Please design the wall of the pedestal that carries a rock breaker's slewing arm. Datum is the slewing axis and the top of the base plate.

- It stands on the base plate and carries a ring flange whose underside is 360 mm higher.
- M20 bolts on a 922 mm circle go up through the flange from outside the wall; a socket 45 mm across must reach them.
- Inside, ribs 110 mm deep stand against the wall, and 500 mm must stay clear within them for a rotary union and its hoses.
- At the back, a plate 258 mm wide and 40 mm thick closes the wall. Its inner face is 348 mm from the axis.
- Worst tipping moment: 480 kN m, from any direction, with shocks.

Outdoors on a steel deck. One per machine, 40 machines a year.

The moment can come from any side, so the wall is round. Bolt access limits it to 877 mm outside, and ribs and hoses ask for at least 720 mm inside. I take 820 mm outside and 30 mm of wall, which leaves 760 mm inside and 51 mm from the wall to the bolts' centres.

Closed by its back plate, the section has π × 395² × 30 = 14.7 × 10⁶ mm³, so 480 kN m gives 33 MPa. That is modest for S355, and leaves room for the higher stress at the seams.

It is cut as a flat strip 360 mm wide and rolled. I stop the arc at 320°: the 40° gap is the opening for the back plate. No window has to be cut, and the strip needs no closing seam of its own, because the back plate's two seams close the ring. The edges stay square for the seams to base plate and flange.

CAD program (CadQuery, mm):

```python
"""Drum. The slewing axis is z, and the top of the base plate lies at z = -180; the gap for the back plate faces +x."""

import math
import cadquery as cq

BASE_T = 40
DRUM_D, DRUM_T, DRUM_TOP, DRUM_GAP = 820, 30, 400, 20  # the gap is in degrees to each side


def polar(r, angle, centre=(0, 0)):
    return centre[0] + r * math.cos(math.radians(angle)), centre[1] + r * math.sin(math.radians(angle))


def ends(r):
    """The ends of the plate at radius r, each 1 mm straight on from the arc."""
    return [polar(1, way * (DRUM_GAP - 90), polar(r, way * DRUM_GAP)) for way in (1, -1)]


r = DRUM_D / 2
inner_r = r - DRUM_T
outer, inner = ends(r), ends(inner_r)

result = (
    cq.Workplane("XY")
    .moveTo(*outer[0])
    .lineTo(*polar(r, DRUM_GAP))
    .threePointArc((-r, 0), polar(r, -DRUM_GAP))
    .lineTo(*outer[1])
    .lineTo(*inner[1])
    .lineTo(*polar(inner_r, -DRUM_GAP))
    .threePointArc((-inner_r, 0), polar(inner_r, DRUM_GAP))
    .lineTo(*inner[0])
    .close()
    .extrude((DRUM_TOP - BASE_T) / 2, both=True)
)
```
